A rotor winder's operator platform rides on a sliding deck. This part is the long member under each of the deck's two floor rails.

- The track frame measures 2,700 × 2,600 outside; this member forms a 2,700 side and meets an end member of the same section at each corner.
- A flat steel bar 40 wide and 15 thick lies along its whole top and carries a size 30 rail on M8 screws.
- Measured from one end, feet 100 long support it with their middles at 50, 1,350 and 2,650.
- Five cross tubes, 40 wide and 60 high, butt on its inner face at 450, 900, 1,350, 1,800 and 2,250.
- The moving structure weighs about 1,340 kg on four guide blocks. People and tools add 500 kg, which may all stand over one block.
- Heated workshop, flat concrete.
- 20 a year.

The worst block load is (1,340 / 4 + 500) × 9.81 = 8.2 kN, midway between two feet that leave 1,200 clear. As a simple span that gives 8.2 × 1.2 / 4 = 2.46 kN m.

I use S235 rectangular tube, 40 × 60 × 3, standing on edge. Together with the welded bar its section modulus at the screw holes is about 13,300 mm³, so it sees some 185 N/mm², below the steel's yield of 235. The 40 width equals the bar's, so both upright walls stand under the bar's edges. The 60 height equals the cross tubes', which therefore butt on it over their full height.

Both ends are sawn at 45°, which leaves 2,700 on the outer face and 2,620 on the inner. The mitres close the tube ends against the end members, without caps. At 20 a year, sawing and welding stock tube needs no tooling.

CAD program (OpenSCAD, mm):

```openscad
// Track side.

$fn = 96;

WALL = 3;  // frame tubes
TRACK_L = 2700;
TRACK_TUBE_W = 40;
TRACK_TUBE_H = 60;
eps = 0.01;

function about(size, middle = 0) = [middle - size / 2, middle + size / 2];

// A rectangle from u[0] to u[1] and v[0] to v[1], with rounded corners.
module oblong(u, v, radius) {
    offset(r = radius)
        offset(delta = -radius)
            translate([u[0], v[0]])
                square([u[1] - u[0], v[1] - v[0]]);
}

// Tube along x, from y = 0 to its width, centred in height. Mitres shorten the side at y = width.
module box_tube(length, width, height, wall, start = 0, end = 0) {
    low = -eps;
    high = width + eps;

    intersection() {
        translate([-eps, 0, 0])
            rotate([90, 0, 90])
                linear_extrude(length + 2 * eps)
                    difference() {
                        oblong([0, width], about(height), 1.5 * wall);
                        oblong([wall, width - wall], about(height - 2 * wall), 0.5 * wall);
                    }

        translate([0, 0, -height / 2 - 1])
            linear_extrude(height + 2)
                polygon([
                    [low * tan(start), low],
                    [length - low * tan(end), low],
                    [length - high * tan(end), high],
                    [high * tan(start), high]
                ]);
    }
}

length = TRACK_L;
mitre = 45;

box_tube(length, TRACK_TUBE_W, TRACK_TUBE_H, WALL, mitre, mitre);
```
